A robot vacuum cleaner parks on a dock and charges through two contact pieces in its belly. Design that piece; 600,000 are needed a year, and one design should serve both sides.

Datum: the axis of a screw boss (for an ST2.2 screw) in the chassis's flat underside.

- The dock's sprung contact touches a face centred 12.5 mm to one side of the datum, 9.5 to 10 mm below the underside.
- The belly cover has a window for it there, 17 mm in that direction and 20 mm across.
- Two chassis ribs, 6 mm to each side of the window's middle, end 9.3 mm below the underside and can back the face.
- A lead comes through a 3.4 mm hole, 6.5 mm across from the datum, and is soldered on.
- It carries 1.25 A at 20.5 V. The contact rubs at every docking, in household dust and damp.

The piece has to bring a rubbing contact face almost 10 mm down from its screw, carry 1.25 A and take solder. Brass C260 does all three and folds well. At 600,000 a year it is blanked from 0.5 mm strip and formed on a multi-slide, then nickel-plated against wear and tarnish.

It is one strip, 19 mm wide, with three right-angle bends of 0.5 mm inside radius. The foot has a 2.5 mm hole and is wide enough for the solder joint beside it. A wall leads down to the contact face, 16 x 19 mm, which leaves 0.5 mm all round in the window. Its lower side lies 9.8 mm below the chassis and its upper side at 9.3 mm, right on the ribs, so the dock's spring can't bend it. A 5 mm lip turned up at the far end stiffens the free edge.

The strip is symmetrical about its middle, so the same piece, turned round, fits the other side.

The part in OpenSCAD (millimetres):

```openscad
// Charging plate. Its origin is the screw's hole, on the face that lies against the chassis; the plate reaches toward +y.

$fn = 96;
eps = 0.01;

SMALL_CLEAR = 2.5;
FLOOR_Z = 20;
CHARGE_SIZE = [16, 19];
CHARGE_T = 0.5;
CHARGE_Z = 10.2;

CHARGE_R = 0.5;
CHARGE_RISE = FLOOR_Z - CHARGE_Z - 2 * CHARGE_R - 2 * CHARGE_T;
CHARGE_LEGS = [7.5, CHARGE_RISE, CHARGE_SIZE[0] - 2 * CHARGE_R - 2 * CHARGE_T, 4];
CHARGE_HOLE = 3.5;

function polar(r, angle, centre = [0, 0]) = centre + r * [cos(angle), sin(angle)];

function arc(r, from, to, centre) =
    let (n = $fn / 4)
    [for (i = [0 : n]) polar(r, from + (to - from) * i / n, centre)];

// The edge of a strip that starts along +x with its underside on the axis, then folds down, out and up.
module folded(legs, t, r) {
    down = [legs[0], -r];
    out = down + [2 * r + t, -legs[1]];
    up = out + [legs[2], 0];
    tip = up + [r + t, legs[3]];

    polygon(concat(
        [[0, 0]],
        arc(r, 90, 0, down),
        arc(r + t, 180, 270, out),
        arc(r + t, 270, 360, up),
        [tip, tip - [t, 0]],
        arc(r, 360, 270, up),
        arc(r, 270, 180, out),
        arc(r + t, 0, 90, down),
        [[0, t]]
    ));
}

module plate() {
    difference() {
        rotate([90, 0, 90])
            translate([-CHARGE_HOLE, -CHARGE_T, -CHARGE_SIZE[1] / 2])
                linear_extrude(CHARGE_SIZE[1])
                    folded(CHARGE_LEGS, CHARGE_T, CHARGE_R);

        translate([0, 0, -CHARGE_T - eps])
            cylinder(d = SMALL_CLEAR, h = CHARGE_T + 2 * eps);
    }
}

plate();
```
